This piece joins a drone's landing leg to the underside of its body plate. There are four on each aircraft, so 160 a year.

Take the datum where the leg's axis meets the plate's underside. The leg leans 22 degrees from the plate's normal. The plate has four 3.2 mm holes on a 16 mm square about the datum, with one side of the square along the lean. M3 × 10 screws come from above through 4 mm of other parts.

The leg is a tube, 22 mm outside and 20 mm inside. It starts 26 mm down the axis, and has a 3.2 mm cross hole 42 mm down, square to the plane of the lean. Its sole is 386 mm down.

In a hard landing the ground pushes up on the foot with 200 N. The piece gets wet with detergent. Keep it light.

The 200 N act 145 mm to the side of the plate joint, so bending decides: 29 N·m at the plate. Everything but the top face is round about the leg's axis. I turn it from 6061 bar, then cut the top at 22 degrees so that it lies flat on the plate.

A 34 mm head gives the four screws a wide base. The inner two see roughly 0.4 kN each, well within an M3. Their threads are 6.8 mm deep, for the 6 mm of screw that comes through.

Below a 24 mm shoulder, a 19.8 mm spigot goes 30 mm into the tube and leaves 0.1 mm all round for adhesive. M3 threads in its sides take a screw from each side, as a second hold.

A 13.5 mm bore, 46 mm deep, saves weight. At the shoulder 75 N × 360 mm / 597 mm³ gives 45 MPa, a sixth of the yield strength.

CAD program (CadQuery, mm):

```python
"""Leg socket."""

import math

import cadquery as cq

G8, G4, G2 = 9.728, 13.157, 20.955  # pipe threads G1/8, G1/4 and G1/2, ISO 228
THREADS = {2: (0.4, 1.6), 3: (0.5, 2.5), 4: (0.7, 3.3), 6: (1, 5), 8: (1.25, 6.8), 10: (1.5, 8.5),
           12: (1, 11), G8: (0.907, 8.8), G4: (1.337, 11.8), G2: (1.814, 19)}  # pitch, tap drill
DRILL_POINT = 0.3
LEG_D = 22
LEG_SPLAY = 22
SOCKET_D, SOCKET_NECK, SOCKET_SHOULDER, SOCKET_END, SOCKET_TOP = 34, 24, -26, -56, 7.5
SPIGOT_D, SPIGOT_BORE, SPIGOT_DEEP = 19.8, 13.5, 46
SOCKET_PROFILE = [(SPIGOT_D / 2 - 0.8, SOCKET_END), (SPIGOT_D / 2, SOCKET_END + 0.8), (SPIGOT_D / 2, SOCKET_SHOULDER),
                  (SOCKET_NECK / 2, SOCKET_SHOULDER), (SOCKET_NECK / 2, -20), (SOCKET_D / 2, -13), (SOCKET_D / 2, SOCKET_TOP)]
SOCKET_HOLES = [(x, y) for x in (-8, 8) for y in (-8, 8)]
LEG_SCREW_Z, SOCKET_THREAD = -42, 6.8


def drill_depth(d, depth):
    """How deep the tap drill goes under a blind thread."""
    return depth + 2.5 * THREADS[d][0]


def to_axis(profile):
    """A (radius, z) profile, closed to the Z axis and revolved."""
    points = [(0, profile[0][1]), *profile, (0, profile[-1][1])]
    return cq.Workplane("XZ").polyline(points).close().revolve(360, (0, 0, 0), (0, 1, 0))


def drilled(d, depth):
    """A blind hole that ends in the drill's point."""
    point = cq.Solid.makeCone(d / 2, 0, DRILL_POINT * d, pnt=cq.Vector(0, 0, depth))
    return cq.Workplane("XY").circle(d / 2).extrude(depth).union(cq.Workplane(obj=point))


def tapped(d, depth):
    thread = cq.Workplane("XY").circle(d / 2).extrude(depth)
    return drilled(THREADS[d][1], drill_depth(d, depth)).union(thread)


splay = math.radians(LEG_SPLAY)
SOCKET_FACE = cq.Plane(origin=(0, 0, 0), xDir=(math.cos(splay), 0, -math.sin(splay)),
                       normal=(math.sin(splay), 0, math.cos(splay)))  # lies on the lower plate

above_face = cq.Workplane(SOCKET_FACE).rect(3 * SOCKET_D, 3 * SOCKET_D).extrude(SOCKET_D)
bore = drilled(SPIGOT_BORE, SPIGOT_DEEP).translate((0, 0, SOCKET_END))
leg_screw = cq.Workplane("XZ", origin=(0, 0, LEG_SCREW_Z)).circle(3 / 2).extrude(LEG_D, both=True)

# the plate screws go down into the socket, square to its face
screw = tapped(3, SOCKET_THREAD).rotate((0, 0, 0), (1, 0, 0), 180).val()
plate_screws = (
    cq.Workplane(SOCKET_FACE)
    .pushPoints(SOCKET_HOLES)
    .eachpoint(lambda place: screw.moved(place), useLocalCoordinates=True)
)

result = to_axis(SOCKET_PROFILE).cut(above_face).cut(bore).cut(leg_screw).cut(plate_screws)
```
